- Closes the lower end of two objectives in a toy microscope and limits their cone of light. The same piece must serve both.
- Depths run inward from the barrel's end face, which is 15 mm across. Bore 12.2 mm there, narrowing 0.022 mm per mm.
- Middle objective: this piece holds the lens, 6.8 mm across, with a 1.1 mm rim from 0.3 to 1.4 mm deep and a curved centre 5 mm across. Specimen 6.6 mm outside the end face; numerical aperture about 0.1.
- Weak objective: the lens is already in the barrel and has to be clamped. It is 11.6 mm across, curved over the middle 8 mm, and its rim starts 14.8 mm deep. Specimen 8.6 mm outside; aperture 0.06 to 0.07.
- Lens centred within 0.05 mm. No stray reflections.
- 200,000 a year.

One stop can serve both objectives. A 1.4 mm hole just behind the middle lens gives 0.7/7.4 = 0.095. In the weak objective the same hole, about 1.9 mm deep, gives 0.7/10.5 = 0.067. The edge of the hole is only 0.3 mm thick, with cones on both sides, so it reflects little. Two mould halves meet there.

The piece is a sleeve of black ABS, 15 mm long, so its inner end surely reaches the rim of the weak lens, which it has to clamp. An 8.6 mm opening there clears the curved part.

In front, a 6.84 mm pocket centres the middle lens with 0.04 mm of play, and the lens is cemented in. The outside is 12.16 mm at the end face, again 0.04 mm under the bore, and tapers with it, so it slides in easily and centres only when home.

In the middle objective, a flange 14.4 mm across and 1 mm thick sets the depth against the barrel's end.

In the weak objective, the lens sets the depth. With a sleeve of 14.8 mm, flange and inner end would land together, and errors of 0.05 mm each in the sleeve, the bore's depth and the lens's rim could leave the lens 0.15 mm loose. At 15 mm the sleeve meets the lens first, and is cemented in while pressed against it, with the flange 0.05 to 0.35 mm off the barrel. The middle barrel is free to 15.9 mm deep, so there the flange still seats.

The model, in CadQuery:

```python
"""Lens retainer. An objective's stop. In the middle objective the lens is cemented in its front; in the weak one the lens is clamped behind it."""

import cadquery as cq

SLOPE = 0.011  # taper of the round seats, a side
OPTIC_PLAY = 0.04
CONE_L = 3
LENS_SEAT = 12.2
LENS_DEPTH = 14.8
SLEEVE_L = LENS_DEPTH + 0.2  # meets the weak lens before the flange seats
RIM_T = 1.1
OBJECTIVE_LENSES = {"Middle lens": (6.8, 5, 6.3), "Strong lens": (4, 2.2, 2.1), "Weak lens": (11.6, 8, 18.5)}
FRONT_SEATS = {"Middle lens": (0.3, 1.4), "Strong lens": (0.5 - CONE_L, 0.7)}  # height of the lens on the barrel's end, stop diameter


def turned(*points):
    """A section of (radius, z) revolved about z."""
    return cq.Workplane("XZ").polyline(points).close().revolve(360, (0, 0, 0), (0, 1, 0))


name = "Middle lens"

(d, clear, _), (z, stop) = OBJECTIVE_LENSES[name], FRONT_SEATS[name]
r, seat, floor = (LENS_SEAT - OPTIC_PLAY) / 2, (d + OPTIC_PLAY) / 2, z + RIM_T
end = [(6.8, 0), (6.8, -0.9), (3.1, -CONE_L), (seat, -CONE_L)] if name == "Strong lens" else [(7.2, 0), (7.2, -1), (5, -1), (4.8, z), (seat, z)]

result = turned((stop / 2, floor + 0.7), (stop / 2, floor + 1), (4.1, floor + 1.7), (4.3, SLEEVE_L), (r - 0.4, SLEEVE_L),
                (r - SLOPE * (SLEEVE_L - 0.5), SLEEVE_L - 0.5), (r, 0), *end, (seat, floor), (clear / 2 + 0.2, floor))
```
